One cap must fit all four wheels of a mower, front and rear. It holds the wheel on its hub and takes scrapes from kerbs. Datum: the wheel's outer clamped face, z outward.

- Hub: a centre boss 20.6 across, 6.5 high; six spacers 6.9 across and 2.6 high at radius 35.2, each with an M4 screw whose flange is 9.4 across.
- Rear wheel: ribs end at z = 0. The thin rim ends at z = 6, with a bore of radius 58.8, and needs backing against knocks. The tyre covers the rim's end up to z = 7.4, out to radius 64; beyond that its side face is at z = 15.5.
- Front wheel: rollers 32 across, axes at radius 69, z = -12.
- A loose trim ring, radius 42 to 61.5, goes on the outside; its flat part rests at z = 10.

Drive torque goes elsewhere. Sun, rain, grit. 200,000 a year.

ASA keeps its colour in the sun and welds well, which suits the trim ring. The cap is moulded with walls of about 2.5 mm.

It is a shallow dish. A flat zone, 2.6 mm thick, lies on the wheel. Its six holes of 7.2 mm drop over the spacers, which are just as high, so the screw heads seat on metal and only overlap the plastic by about 1 mm. The plastic can creep without slackening the screws. The middle rises over the hub's boss with 0.8 mm to spare.

Farther out the dish steps up to a flat seat for the trim ring at z = 10, with a lip to 12.5 that shields the ring's edge. A thin ring behind it reaches into the rear rim with 0.5 mm of play: a knock bends the rim only that far before it is backed. On a front wheel the same ring clears the rollers by more than 1 mm.

CAD program (CadQuery, mm):

```python
"""Wheel cap. Clamps the wheel on its hub; the ring behind its flange backs the outer end of a rear rim against knocks.
The brief's z = 0, the wheel's outer clamped face, lies at z = 92 here (WHEEL_FACE); z points outward in both."""

import cadquery as cq


def lathe(*profile):
    """The half section (r, z) or (r, z, radius), for a revolve about z."""
    points = [corner[:2] for corner in profile]
    section = cq.Sketch().polygon([*points, points[0]])
    for corner in profile:
        if len(corner) > 2:
            r, z, radius = corner
            section = section.vertices(cq.selectors.NearestToPointSelector((r, z, 0))).fillet(radius).reset()
    return section


WHEEL_FACE = 92
CAP_WALL = 2.6
LOBE_R = 35.2
SPACER_D = 7.2
CAP_RIM = 99.5

z = WHEEL_FACE
cap = (
    cq.Workplane("XZ")
    .placeSketch(lathe(
        (0, z + 7.3), (23.5, z + 7.3, 1), (27, z), (45, z, 2), (54, CAP_RIM, 2), (56.5, CAP_RIM), (56.7, z + 2), (57.8, z + 2),
        (58.2, z + 2.6), (58.3, CAP_RIM), (63.5, CAP_RIM), (63.3, CAP_RIM + 5), (61.8, CAP_RIM + 5), (61.7, CAP_RIM + 2.5),
        (52.8, CAP_RIM + 2.5), (43.8, z + CAP_WALL), (29, z + CAP_WALL, 1), (25.3, z + 9.8, 2), (0, z + 9.8),
    ))
    .revolve(360, (0, 0, 0), (0, 1, 0))
)
wheel_screws = (
    cq.Workplane("XY", origin=(0, 0, z - 1))
    .polarArray(LOBE_R, 0, 360, 6)
    .circle(SPACER_D / 2)
    .extrude(CAP_WALL + 2)
)

result = cap.cut(wheel_screws)
```
